Inside a sealed servo, this part closes the gearbox from below and holds the motor and driver board. Datum: centre of the gear cover's joint face, z up, in mm.

- Cover: M2.5 threads at (-11.5, ±20.5) and (41.7, ±17.1); 3 mm dowels at (13, ±20.3), standing out 7.5.
- Ball bearing 22 x 6 at (-26, 0), top at -8; 0.85 kN radial. A press sleeve must reach its inner ring from below.
- Bush 8 x 4 at (1, 0), top at -8; 1 kN.
- Bush 4.5 x 3 at (25, 0), top at -5; 0.3 kN.
- A shim lies on each bush; gear stacks need 0.2 ±0.1 end play.
- Gears to clear: 28.8 across at (1, 0), from -7.5 to -5; 39.4 at (25, 0), from -4.5 to -2; 40.1 at (1, 0), from -1.5 up; 6.8 on the motor's axis, from -7.7 to -5.2.
- Motor at (17.7, -3.2), face at -13, boss 13 x 4.5, M3 threads 12.5 either side in y.
- Board: top at -22, holes at (-39, ±15) and (-6.5, ±15).
- Surrounding case: 95.6 x 46.4 inside, corners R14.2.
- 3,000 a year.

Everything here hangs from one joint face, so I make a shallow tray: a 3 mm deck with a drafted wall around it, 1.8 mm thick at the top. At 3,000 a year, die-cast A380 gives bosses and board posts almost free, and I machine only what locates something or takes a screw.

The bearing seat is bored 0.01 mm tight and ends on a ledge with a 17.6 mm opening, which lets the sleeve through. The large bush's seat is 4.3 mm deep, so that a bush slightly longer than its size still presses in flush. ISO 3547 allows the bush 0.25 mm over its size, and in a 4.2 mm seat the longest would stand 0.05 mm proud and lift the shim. The seat leaves a floor of 0.7 mm. Both shim faces are milled from the same side as the joint face, since as-cast faces would eat the end play.

One dowel hole is round. The other is a slot with 0.3 mm of travel along the line between them, so the pitch error of two castings can't jam the joint. The motor's boss centres in a 13.05 mm bore, and its screw heads sink 2 mm into pockets.

The part in build123d (millimetres):

```python
"""Carrier."""

import math
from collections import namedtuple
from build123d import *

STOCK = 0.4  # on the machined faces of the castings
LEAD_IN = 0.3  # chamfer of bores and shaft ends
THREAD_LEAD_IN = 0.2
RING_PRESS = 0.012
SEAT_PRESS = 0.01
Thread = namedtuple("Thread", "d pitch clearance")
M25 = Thread(2.5, 0.45, 2.9)
M3 = Thread(3, 0.5, 3.4)
Teeth = namedtuple("Teeth", "module count shift")


def stage(module, pinion, wheel, shift):
    return Teeth(module, pinion, shift), Teeth(module, wheel, -shift), module * (pinion + wheel) / 2


MOTOR_PINION, FIRST_WHEEL, MOTOR_CENTRES = stage(0.4, 14, 71, 0.5)
FIRST_PINION, SECOND_WHEEL, SHAFT_CENTRES = stage(0.5, 18, 78, 0.6)
THIRD_PINION, OUTPUT_WHEEL, OUTPUT_CENTRES = stage(1, 12, 42, 0.5)
OUTPUT = (-26, 0)
MIDDLE = (OUTPUT[0] + OUTPUT_CENTRES, 0)  # of the first and third gear
OUTER = (MIDDLE[0] + SHAFT_CENTRES, 0)  # of the second gear
MOTOR_BEARING = -11  # degrees, seen from the middle axis
MOTOR = (MIDDLE[0] + MOTOR_CENTRES * math.cos(math.radians(MOTOR_BEARING)), MOTOR_CENTRES * math.sin(math.radians(MOTOR_BEARING)))
Bearing = namedtuple("Bearing", "bore d width")
LARGE_BUSH, SMALL_BUSH = Bearing(6, 8, 4), Bearing(3, 4.5, 3)  # sold oversize for H7 seats; 45 and 30 N/mm2 at stall
LARGE_SEAT_L = LARGE_BUSH.width + 0.3  # the bush is pressed in flush, and ISO 3547 lets it be 0.25 longer than its size
SLIP_PLAY = 0.02
SHIM_T = 0.5
GEAR_GAP = 0.5
Cluster = namedtuple("Cluster", "pinion wheel length wheel_width stub_d pilot_d press")
FIRST = Cluster(FIRST_PINION, FIRST_WHEEL, 6, 2.5, 9.8, 8.8, RING_PRESS)
DECK_Z = -8
FIRST_Z = DECK_Z + SHIM_T
SECOND_Z = FIRST_Z + FIRST.wheel_width + GEAR_GAP
PAD_Z = SECOND_Z - SHIM_T  # the carrier's pad under the second gear
LOWER_BEARING = Bearing(10, 22, 6)
ROOT_R = 0.7
SMALL_R = 0.5
OUTER_DRAFT, CORE_DRAFT, BOSS_DRAFT = 1.1, 2, 3
CARRIER_WALL, DECK_T, CARRIER_PLAY = 1.8, 3, 0.2
CARRIER_SCREWS = [(x, side * y) for x, y in ((-11.5, 20.5), (41.7, 17.1)) for side in (1, -1)]
DOWELS = [(13, side * 20.3) for side in (1, -1)]
DOWEL_D, DOWEL_L, DOWEL_SEAT_L = 3, 12, 4.5  # they enter the carrier before any journal does
DOWEL_HOLES_L = (DOWEL_SEAT_L + 1, DOWEL_L - DOWEL_SEAT_L + 1)  # in cover and carrier
DOWEL_TRAVEL = 0.3  # the carrier's second hole is a slot
LUG_D = 5
LUG_BLEND_R = 2.2
MOTOR_Z, MOTOR_PAD_D, MOTOR_SCREW_SEAT, MOTOR_SCREW_ROOM = -13, 33, -10, 6
PAD_D, PAD_L, PAD_HOLE_L = 7.8, 11, 4
SHIM_SEAT_D, DECK_FACE_D = 15, 30  # the large shim's seat sets the middle stack's end play: it is cast with stock, and milled with the deck under the first wheel
LOWER_BOSS_D, BUSH_BOSS_D = 27, 13
LEDGE_D, LEDGE_T = 18, 1.5  # under the lower bearing
BOARD_POST_D, BOARD_SCREW_L = 5.5, 6
CASE_L = 99.2
CASE_W = 50
CASE_R = 16
MOUTH_INSET = 1.8
MOUTH = (CASE_L - 2 * MOUTH_INSET, CASE_W - 2 * MOUTH_INSET, CASE_R - MOUTH_INSET)
BOARD_Z, BOARD_T = -22, 1.6
BOARD_HOLES = [(x, y) for x in (-13, 19.5) for y in (15, -15)]
BOARD_POSTS = [(OUTPUT[0] + x, y) for x, y in BOARD_HOLES]
MOTOR_BOSS_D = 13
MOTOR_SCREW_R = 12.5
MOTOR_SCREWS = [(MOTOR[0], MOTOR[1] + side * MOTOR_SCREW_R) for side in (1, -1)]
MOTOR_PILOT_D, MOTOR_PILOT_TOP = MOTOR_BOSS_D + 0.05, DECK_Z + 0.3


def level(z):
    return Plane.XY.offset(z)


def inset(outline, by):
    length, width, radius = outline
    return length - 2 * by, width - 2 * by, radius - by


def rounded(outline, z):
    with BuildSketch(level(z)) as sketch:
        RectangleRounded(*outline)
    return sketch.sketch


def circles(places, d, z):
    with BuildSketch(level(z)) as sketch:
        with Locations(*places):
            Circle(d / 2)
    return sketch.sketch


def section(points):
    """Half of a round piece's section, from (radius, z) points."""
    with BuildSketch(Plane.XZ) as sketch:
        with BuildLine():
            Polyline(*points, close=True)
        make_face()
    return sketch.sketch


def bore(d, mouth, floor, lead=LEAD_IN, point_d=0):
    """A hole from its chamfered mouth to its floor, which is flat or ends in the point of a drill of point_d."""
    way = math.copysign(1, floor - mouth)
    tip = [(point_d / 2, floor), (0, floor + way * point_d / 2 / math.tan(math.radians(59)))] if point_d else [(0, floor)]
    tip = [p for p in tip if p != (d / 2, floor)]
    with BuildPart() as hole:
        revolve(section([(0, mouth), (d / 2 + lead, mouth), *([(d / 2, mouth + way * lead)] if lead else []), (d / 2, floor), *tip]), Axis.Z)
    return hole.part


def tapped_depths(thread, engaged):
    """Depths of thread and drill for a screw that enters so far."""
    return engaged + 2 * thread.pitch, engaged + 4 * thread.pitch


def tapped(thread, mouth, way, engaged):
    full, drilled = tapped_depths(thread, engaged)
    core = thread.d - thread.pitch
    with BuildPart() as hole:
        add(bore(thread.d, mouth, mouth + way * full, lead=THREAD_LEAD_IN))
        add(bore(core, mouth, mouth + way * drilled, lead=0, point_d=core))
    return hole.part


def gear_room(outline, z):
    """The room for the gears, less the lugs for the carrier's screws and dowels."""
    length, width, radius = outline
    with BuildSketch(level(z)) as room:
        RectangleRounded(*outline)
        for x, y in CARRIER_SCREWS + DOWELS:
            outward = math.degrees(math.atan2(y - math.copysign(width / 2 - radius, y), max(x - length / 2 + radius, 0)))
            with Locations(Pos(x, y) * Rot(0, 0, outward) * Pos(LUG_D, 0)):
                SlotCenterToCenter(2 * LUG_D, LUG_D, mode=Mode.SUBTRACT)
        offset(amount=-LUG_BLEND_R)
        offset(amount=LUG_BLEND_R)
    return room.sketch


def at_height(edges, z):
    return [e for e in edges if abs(e.bounding_box().min.Z - z) < 1e-4 and abs(e.bounding_box().max.Z - z) < 1e-4]


def carrier_room():
    """What the upper half of the carrier's die forms."""
    with BuildPart() as room:
        extrude(gear_room(inset(MOUTH, CARRIER_PLAY + CARRIER_WALL), STOCK), DECK_Z - STOCK, taper=BOSS_DRAFT + 1)
        fillet(at_height(room.edges(), DECK_Z), ROOT_R)
        with BuildSketch(level(DECK_Z)):  # pad for the small bush
            with Locations((OUTER[0] + (PAD_L - PAD_D) / 2, OUTER[1])):
                SlotOverall(PAD_L, PAD_D)
        extrude(amount=PAD_Z + STOCK - DECK_Z, taper=BOSS_DRAFT + 2, mode=Mode.SUBTRACT)
        fillet(room.faces().sort_by(Axis.Z)[0].inner_wires()[0].edges(), SMALL_R)
        extrude(circles([MIDDLE], SHIM_SEAT_D, DECK_Z), STOCK, taper=60, mode=Mode.SUBTRACT)  # stock on the large shim's seat
        extrude(circles([OUTPUT], LOWER_BEARING.d - 1.2 * STOCK, DECK_Z), STOCK - LOWER_BEARING.width, taper=BOSS_DRAFT + 1)
        extrude(circles([OUTPUT], LEDGE_D, DECK_Z - LOWER_BEARING.width + STOCK), -LEDGE_T - STOCK, taper=2 * BOSS_DRAFT)
    return room.part


def carrier_casting():
    under = DECK_Z - DECK_T
    with BuildPart() as carrier:
        extrude(rounded(inset(MOUTH, CARRIER_PLAY), STOCK), under - STOCK, taper=1.5 * OUTER_DRAFT)
        extrude(circles([OUTPUT], LOWER_BOSS_D, under), DECK_T - LOWER_BEARING.width - LEDGE_T, taper=BOSS_DRAFT)
        extrude(circles([MOTOR], MOTOR_PAD_D, under), MOTOR_Z - STOCK - under, taper=2 * BOSS_DRAFT)
        extrude(circles([MIDDLE], BUSH_BOSS_D, under), MOTOR_Z - STOCK - under, taper=2 * BOSS_DRAFT)
        extrude(circles(BOARD_POSTS, BOARD_POST_D + 0.7, under), BOARD_Z - STOCK - under, taper=CORE_DRAFT)
        outer = carrier.faces().filter_by(Plane.XY).filter_by_position(Axis.Z, under - 0.01, under + 0.01)[0]
        fillet([e for wire in outer.inner_wires() for e in wire.edges() if e.is_closed], SMALL_R)
        add(carrier_room(), mode=Mode.SUBTRACT)
        extrude(circles([MOTOR], MOTOR_PILOT_D - 1.2 * STOCK, MOTOR_Z - STOCK), DECK_Z - MOTOR_Z + STOCK, taper=BOSS_DRAFT + 1, mode=Mode.SUBTRACT)
    return carrier.part


with BuildPart() as carrier:
    add(carrier_casting())
    split(bisect_by=Plane.XY, keep=Keep.BOTTOM)  # joint face
    split(bisect_by=level(BOARD_Z))  # ends of the posts
    extrude(circles([OUTER], 2 * PAD_L, PAD_Z), STOCK, mode=Mode.SUBTRACT)
    extrude(circles([MIDDLE], DECK_FACE_D, DECK_Z), STOCK, mode=Mode.SUBTRACT)  # large shim's seat
    extrude(circles([MOTOR], MOTOR_PAD_D + 1, MOTOR_Z), -STOCK, mode=Mode.SUBTRACT)
    extrude(circles([MIDDLE], BUSH_BOSS_D + 1, MOTOR_Z), -STOCK, mode=Mode.SUBTRACT)
    with Locations(OUTPUT):
        add(bore(LOWER_BEARING.d - SEAT_PRESS, DECK_Z, DECK_Z - LOWER_BEARING.width), mode=Mode.SUBTRACT)
    with Locations(MIDDLE):
        add(bore(LARGE_BUSH.d, DECK_Z, DECK_Z - LARGE_SEAT_L), mode=Mode.SUBTRACT)
    with Locations(OUTER):
        add(bore(SMALL_BUSH.d, PAD_Z, PAD_Z - PAD_HOLE_L), mode=Mode.SUBTRACT)
    with Locations(MOTOR):
        add(bore(MOTOR_PILOT_D, MOTOR_Z, MOTOR_PILOT_TOP), mode=Mode.SUBTRACT)
    with Locations(*DOWELS):
        add(bore(DOWEL_D + SLIP_PLAY, 0, -DOWEL_HOLES_L[1], point_d=DOWEL_D), mode=Mode.SUBTRACT)
    with BuildSketch():
        with Locations(DOWELS[1]):
            SlotCenterToCenter(DOWEL_TRAVEL, DOWEL_D + SLIP_PLAY, rotation=90)
    extrude(amount=-DOWEL_HOLES_L[1], mode=Mode.SUBTRACT)
    extrude(circles(MOTOR_SCREWS, M3.clearance, DECK_Z), MOTOR_Z - DECK_Z, mode=Mode.SUBTRACT)
    extrude(circles(MOTOR_SCREWS, MOTOR_SCREW_ROOM, DECK_Z), MOTOR_SCREW_SEAT - DECK_Z, mode=Mode.SUBTRACT)
    extrude(circles(CARRIER_SCREWS, M25.clearance, 0), DECK_Z - DECK_T, mode=Mode.SUBTRACT)
    with Locations(*BOARD_POSTS):
        add(tapped(M25, BOARD_Z, 1, BOARD_SCREW_L - BOARD_T), mode=Mode.SUBTRACT)

result = carrier.part
```
